In a miniature outrunner motor this ring holds twelve magnets and closes their magnetic circuit while it spins at up to 48,000 rpm. From its upper end downward, an aluminium cap enters with a 13.02 mm spigot 1.7 mm long, bored to 12 mm and cut into teeth between the magnets over its last 0.7 mm, and the magnets, each 0.07 g with an outer radius of 6.23 mm, lie from 1.0 to 7.5 mm. A fixed rim waits 8.7 mm below the upper end, the arm under the motor is about 16 mm wide, and the yearly need is 20,000 rings for use in dry but gritty air.

The ring has to carry flux, so it must be iron: mild steel S235, turned from tube and blackened against rust.

The bore is 12.5 mm, which leaves 0.02 mm for adhesive behind the magnets. With a 14 mm outside the wall is 0.75 mm. I estimate 1.5 T in it, still to be measured. A 0.5 mm wall would push that to about 2.3 T, past saturation.

Strength is no problem. At 33 m/s the steel's own hoop stress is 7,850 × 33² = 8.5 MPa, and the magnets add about 3 MPa. The press fit loads the ring most. A rigid spigot would put 210,000 × 0.02 / 13 = 323 MPa into the seat, but the aluminium one, with a wall as thin as the seat's 0.5 mm and a third of the stiffness, takes up about three quarters of the stretch and leaves about 84 MPa. Together that is about 95 MPa, against a yield of 235 MPa.

The top 1.8 mm is bored to 13 mm, so the spigot presses in by 0.02 mm and stops on the ring's end face, not at the bottom of the seat. Only about the top 1 mm of the magnets has a thinner wall behind it, including the cone that blends the two bores. At 8.5 mm long, the ring clears the fixed rim by 0.2 mm.

The part in build123d (millimetres):

```python
"""Rotor ring. Zero is its lower end; the cap enters at the upper end, z = 8.5."""

from build123d import *

UP = (Align.CENTER, Align.CENTER, Align.MIN)
MOTOR_D = 14
RING_H = 8.5
RING_BORE, RING_SEAT, RING_SEAT_H = 12.5, 13, 1.8  # 0.75 of iron behind the magnets, and a wider seat for the cap's spigot

with BuildPart() as part:
    Cylinder(MOTOR_D / 2, RING_H, align=UP)
    Hole(RING_BORE / 2)
    with Locations((0, 0, RING_H)):
        Hole(RING_SEAT / 2, RING_SEAT_H)
    with Locations((0, 0, RING_H - RING_SEAT_H)):
        Cone(RING_BORE / 2, RING_SEAT / 2, (RING_SEAT - RING_BORE) / 2, align=(Align.CENTER, Align.CENTER, Align.MAX), mode=Mode.SUBTRACT)
    chamfer(part.edges().filter_by(GeomType.CIRCLE).group_by(Axis.Z)[-1], 0.1)

result = part.part
```
